Design the pinion that drives a servo's output wheel, 5,000 a year. From its lower end as zero, it meshes at 10.5 mm centres with a 32-tooth wheel of module 0.5 (20 degrees, profile shift -0.4) between heights 0.05 and 3.25, and it carries for good a driving wheel with a 4.00 mm bore, seated at 3.65 and 1.8 mm thick. A hardened 2 mm pin runs right through and turns with it; neighbouring faces lie at -0.05 and 5.65. At stall it passes 0.5 N m, with 200 N on the teeth, in grease, and it is lowered into mesh from above.

Ten teeth at module 0.5 give 3.2 to 1 on the 10.5 mm centres. So few teeth would be undercut at the root, so the profile is shifted outward by 0.4, which matches the wheel's -0.4 and keeps the centres standard.

With 200 N over 3.2 mm of common width, the flanks see about 1,800 MPa at stall. Case-hardened 16MnCr5 stands that briefly, and its core stays tough.

The driving wheel sits on a 3.99 mm stub against the ends of the teeth. The stub is just smaller than the 4.15 mm root, so a hob can run straight through. It ends 0.15 mm above the wheel, where a weld joins them before hardening.

The bore of 2.02 mm leaves a film for bonding the pin, and over 1 mm of steel under the roots. The tooth tips are chamfered by 0.25 mm at the lower end, which enters the mesh first.

The part in CadQuery (millimetres):

```python
"""Third pinion, on its own axis and at its height in the servo: its lower end, the brief's zero, is at z = 17.15."""

from math import acos, cos, pi, radians, sin, tan
import cadquery as cq

MIDDLE_PIN_D = 2
PIN_GLUE = 0.02
THIRD_WHEEL_BOTTOM = 20.8
MODULE, TEETH, SHIFT, BACKLASH = 0.5, 10, 0.4, 0.015
BOTTOM, TOP = 17.15, THIRD_WHEEL_BOTTOM
PRESSURE_ANGLE = 20
STUB_D, STUB_END = 4, 22.75
STUB_PLAY, EDGE_BREAK, TOOTH_LEAD_IN = 0.01, 0.1, 0.25

tip_d = MODULE * (TEETH + 2 + 2 * SHIFT)
root_d = MODULE * (TEETH - 2.5 + 2 * SHIFT)


def level(z):
    return cq.Workplane("XY", origin=(0, 0, z))


def gear_outline():
    """Involute teeth with round roots, the first tooth on +x."""
    pressure = radians(PRESSURE_ANGLE)
    pitch_r = MODULE * TEETH / 2
    base_r, tip_r, root_r = pitch_r * cos(pressure), tip_d / 2, root_d / 2
    thickness = MODULE * (pi / 2 + 2 * SHIFT * tan(pressure)) - BACKLASH
    start_r = max(base_r, root_r + MODULE / 2)
    middle_r = (start_r + tip_r) / 2

    def point(tooth, side, r):
        roll = acos(min(base_r / r, 1))
        half = thickness / (2 * pitch_r) + tan(pressure) - pressure - tan(roll) + roll
        angle = 2 * pi * tooth / TEETH + side * half
        return r * cos(angle), r * sin(angle)

    outline = level(BOTTOM).moveTo(*point(0, -1, start_r))
    for k in range(TEETH):
        outline = (
            outline.threePointArc(point(k, -1, middle_r), point(k, -1, tip_r))
            .threePointArc(point(k, 0, tip_r), point(k, 1, tip_r))
            .threePointArc(point(k, 1, middle_r), point(k, 1, start_r))
            .threePointArc(point(k + 0.5, 0, root_r), point(k + 1, -1, start_r))
        )
    return outline.close()


bore_r = (MIDDLE_PIN_D + PIN_GLUE) / 2

# The seated end is the stub's; the free end, which slides into mesh, is the gear's lower end.
seated, free = STUB_END, BOTTOM

tooth_lead_in = (
    cq.Workplane("XZ")
    .moveTo(tip_d / 2 + TOOTH_LEAD_IN, free)
    .polygon(4, 4 * TOOTH_LEAD_IN)
    .revolve(360, (0, 0, 0), (0, 1, 0))
)

stub = (
    level(TOP)
    .circle((STUB_D - STUB_PLAY) / 2)
    .extrude(STUB_END - TOP)
    .faces(">Z")
    .edges()
    .chamfer(EDGE_BREAK)
)

# The bore, with a chamfer at each mouth
bore = (
    cq.Workplane("XZ")
    .polyline(
        [
            (0, free),
            (bore_r + EDGE_BREAK, free),
            (bore_r, free + EDGE_BREAK),
            (bore_r, seated - EDGE_BREAK),
            (bore_r + EDGE_BREAK, seated),
            (0, seated),
        ]
    )
    .close()
    .revolve(360, (0, 0, 0), (0, 1, 0))
)

result = (
    gear_outline()
    .extrude(TOP - BOTTOM)
    .cut(tooth_lead_in)
    .union(stub)
    .cut(bore)
)
```
